Design the floor and side walls of a pass box chamber, through which goods move between two clean rooms. 600 a year.

- Datum: middle of the floor's upper face. The ceiling deck's underside is 481.2 mm above it. Ceiling strips 445 mm wide fit between the walls.
- Front and rear butt against flat door frames 577.6 mm apart.
- Three bearers support the floor from below at x = -150, 0 and 150, each 30 mm wide.
- Carriers with a flat base of 350 x 500 mm and up to 50 kg stand on it.
- Filtered air comes down at 320 m³/h and must leave low through both side walls into ducts behind them, losing no more than 100 Pa.
- The chamber is wiped daily with 70% isopropyl alcohol and exposed to UV-C.

Wiping decides the shape. Floor and walls are one sheet of 1.2 mm 304, rolled to an inside radius of 30 at both lower corners, so a cloth follows the corner and no seam lies in it. Between the coves the floor stays flat for 385 mm, enough for the 350 carrier.

Each wall has 48 slots of 26 x 6 mm, eight along and six up. Together the 96 slots open 0.0142 m², so 320 m³/h passes at 6.2 m/s. With the jet contracting to about 0.62 of the slot, that costs some 60 Pa. The rows lie 65 to 143 mm above the floor, clear of the coves, so they can be laser cut in the flat blank and are not distorted by rolling.

The walls run straight up to the deck, and the plain front and rear edges butt on the door frames for welding. The sheet is polished, then passivated.

CAD program (FreeCAD, mm):

```python
"""Liner. Floor and both walls, about the middle of the floor's upper face."""

import FreeCAD as App
import Part
from FreeCAD import Vector

DEPTH = 650
T = 1.2  # sheet thickness
SILL = 37
RECESS = 35
HEAD_Z = 576  # top of the doorways, above the cabinet's underside
DOORWAY_H = HEAD_Z - SILL
MID_Z = SILL + DOORWAY_H / 2
FRAME_Y = DEPTH / 2 - RECESS
INNER_D = 2 * (FRAME_Y - T)
CHAMBER_W, CHAMBER_H, COVE = 445, 480, 30
FLOOR_Z, CEILING_Z = MID_Z - CHAMBER_H / 2, MID_Z + CHAMBER_H / 2
SLOT, SLOT_PITCH, SLOT_COUNT, SLOT_Z = (26, 6), (57, 15.5), (8, 6), 170.5
DECK_Z = CEILING_Z + T


def trough(half_width, bottom, r):
    """Block from bottom up to the top of the walls, its two long lower edges rounded to r."""
    box = Part.makeBox(2 * half_width, INNER_D, high - bottom, Vector(-half_width, -INNER_D / 2, bottom))
    edges = [e for e in box.Edges if abs(e.CenterOfMass.z - bottom) < 1e-6 and abs(e.CenterOfMass.y) < 1e-6]
    return box.makeFillet(r, edges)


def slot_cutter(length, height):
    """Slot lying along Y, centred on the origin, long enough to pass through both walls."""
    x, y, r = -half - 1, (length - height) / 2, height / 2
    wire = Part.Wire([
        Part.LineSegment(Vector(x, -y, -r), Vector(x, y, -r)).toShape(),
        Part.Arc(Vector(x, y, -r), Vector(x, y + r, 0), Vector(x, y, r)).toShape(),
        Part.LineSegment(Vector(x, y, r), Vector(x, -y, r)).toShape(),
        Part.Arc(Vector(x, -y, r), Vector(x, -y - r, 0), Vector(x, -y, -r)).toShape(),
    ])
    return Part.Face(wire).extrude(Vector(-2 * x, 0, 0))


half, high = CHAMBER_W / 2 + T, DECK_Z - FLOOR_Z
liner = trough(half, -T, COVE + T).cut(trough(half - T, 0, COVE))

slot = slot_cutter(*SLOT)
slots = []
for i in range(SLOT_COUNT[0]):
    for j in range(SLOT_COUNT[1]):
        y = (i - (SLOT_COUNT[0] - 1) / 2) * SLOT_PITCH[0]
        z = SLOT_Z - FLOOR_Z + (j - (SLOT_COUNT[1] - 1) / 2) * SLOT_PITCH[1]
        slots.append(slot.translated(Vector(0, y, z)))
liner = liner.cut(slots)

result = liner
Part.show(result)
```
